This plate is the lower contact between a loader attachment and its carrier. The carrier's lug pushes forward on its rear face with up to 8 kN.

Use the upper pin's centre as datum. Two 25 mm round pins pass through the plate and are welded in, one at the datum and one 89 mm below it. Only one is in use at a time, and the push acts round that one. Two 10 mm ribs are welded to the front face, 25 mm to each side of the pins' line (centre to centre), from 99 mm below the datum to 45 mm above. The lower pin's centre is 45 mm above the ground when the attachment stands, and the plate must not touch. It lives in mud. Quantity: 2,000 a year.

A flat 10 mm S355 plate does this, laser cut with both holes in one pass. S355 welds readily to the pins and ribs.

The plate is 100 mm wide and 164 mm high. That covers both ribs with room for a fillet weld outside each, and reaches past their ends. The holes are 25.4 mm, so a 25 mm pin drops in before welding.

The push bends the plate between the ribs. At the lower hole about 50 mm of net height works: 8,000 × 50 / 4 / (50 × 10² / 6) = 120 MPa, a third of yield.

The lower edge is 26 mm below the lower pin's centre. That leaves 13 mm of metal under the hole and nearly 19 mm of air above the ground. The corners have 3 mm radii.

The part in OpenSCAD (millimetres):

```openscad
// Mount plate. y is up, and the upper pin's centre is at x = 0, y = 69.

$fn = 96;

THICK = 10;
FIT = 0.4;
BEAM = 100;
TOP_V = 456;
DECK_V = TOP_V + BEAM;
BAR_UV = [-45, -106];
MOUNT_W = 100;
MOUNT_V = [-46, 118];
MOUNT_PIN_V = [for (drop = [381, 470]) DECK_V + BAR_UV[1] - drop];
MOUNT_PIN_D = 25;
CORNER_R = 3;

module plate() {
    translate([0, (MOUNT_V[0] + MOUNT_V[1]) / 2, 0])
        linear_extrude(height = THICK, center = true)
            offset(r = CORNER_R)
                offset(delta = -CORNER_R)
                    square([MOUNT_W, MOUNT_V[1] - MOUNT_V[0]], center = true);
}

module pins() {
    for (v = MOUNT_PIN_V)
        translate([0, v, 0])
            cylinder(d = MOUNT_PIN_D + FIT, h = 2 * THICK, center = true);
}

difference() {
    plate();
    pins();
}
```
